We need the lengthwise member of a ballasted tool trolley's base. It joins the front and rear cross legs. Take the floor and the trolley's centre plane as datum.

The legs' facing sides are 715 mm apart; each leg is 75 mm high with its underside at 50 mm. Two fork pockets and a plate for a weight are welded on top, at a height of 125 mm. At each end two upright plates stand against the sides, their inner faces 25 mm from the centre plane.

A mast stands on the front leg. With its arm stretched ahead it puts 450 N m of bending into the front end of this member. With the arm out to one side, up to 400 N m arrives as twist. The trolley works indoors and is wheeled through grit and oil. We need 120 a year.

The member has to carry twist as well as bending, so it must be a closed section. A channel of the same outline would wind up under 400 N m.

The side plates set the width at 50 mm. The legs and the deck height leave 75 mm, and I use all of it because depth is what resists the mast. With a 3 mm wall the section modulus is about 14,000 mm³, so 450 N m bends it with 32 MPa. The twist gives 400,000 / (2 x 72 x 47 x 3) = 20 MPa of shear. Both are low for S235, which leaves room for the welds.

The piece is standard 75 x 50 x 3 hollow section, sawn square to 715 mm. It has no holes: legs, pockets and plates are all welded to its outside, and the leg faces close its ends. Powder coating follows once the base is welded.

The model, in CadQuery:

```python
"""Spine. x runs forward from its rear end, y = 0 is the trolley's centre plane, and z = 0 is the tube's mid-height, 87.5 above the floor."""

import cadquery as cq

TUBE_W, TUBE_D, TUBE_WALL = 75, 50, 3
POST_X = -740
LEG_X = ((TUBE_W - TUBE_D) / 2, POST_X - (TUBE_W - TUBE_D) / 2)
SPINE_L = LEG_X[0] - LEG_X[1] - TUBE_D

length = SPINE_L
width = TUBE_D
height = TUBE_W
wall = TUBE_WALL

bore = (
    cq.Workplane("YZ")
    .rect(width - 2 * wall, height - 2 * wall)
    .extrude(length)
    .edges("|X")
    .fillet(wall)
)

result = (
    cq.Workplane("YZ")
    .rect(width, height)
    .extrude(length)
    .edges("|X")
    .fillet(2 * wall)
    .cut(bore)
)
```
